Users push and lift a charging cart by a level bar held between two moulded brackets. From the bar's middle, each bracket's socket opens at 173 mm and ends at 201.8 mm, where it is 25.2 mm across, and a 4 mm spring pin crosses bar and socket at 188 mm, square to the cart's side. The bar takes a 400 N lift or a 300 N push at its middle, is gripped by bare hands indoors, and is needed 6,000 times a year.

Bending under the lift sets the section. Taking the bar as resting on its ends, 400 N at the middle gives 400 x 403 / 4 = 40,300 N mm. A steel tube of 25 x 1.5 mm has a section modulus of 614 mm³, so the stress is 66 MPa, well under the 235 MPa yield of S235. A solid bar would weigh about 1.6 kg instead of 0.35 kg, for strength that isn't needed.

The tube is a stock size, sawn to 403 mm. That leaves 0.6 mm of end play between the socket floors, and the cut ends are hidden. Two 4 mm cross holes at 188 mm take the pins, near the ends, where bending is small.

Powder coating adds 0.16 mm to the diameter and still fits the sockets. The pin holes are plugged while it is sprayed, since powder would make them too tight.

The model, in FreeCAD:

```python
"""Grip."""

import FreeCAD as App
import Part
from FreeCAD import Vector

GRIP_D = 25
GRIP_WALL = 1.5
HANDLE_L = 410
BRACKET_W = 32
BRACKET_WALL = 3.2
GRIP_L = HANDLE_L - 2 * BRACKET_WALL - 0.6
GRIP_PIN_D = 4
GRIP_PIN_AT = 15
BOTH = (1, -1)

GRIP_PINS = [(0, s * (HANDLE_L / 2 - BRACKET_W + GRIP_PIN_AT)) for s in BOTH]

pin_holes = [
    Part.makeCylinder(GRIP_PIN_D / 2, 2 * GRIP_D, Vector(-GRIP_D, y, z), Vector(1, 0, 0))
    for y, z in GRIP_PINS
]

base = Vector(0, 0, -GRIP_L / 2)
grip = Part.makeCylinder(GRIP_D / 2, GRIP_L, base)
grip = grip.cut(Part.makeCylinder(GRIP_D / 2 - GRIP_WALL, GRIP_L, base))
for pin_hole in pin_holes:
    grip = grip.cut(pin_hole)

result = grip
Part.show(result)
```
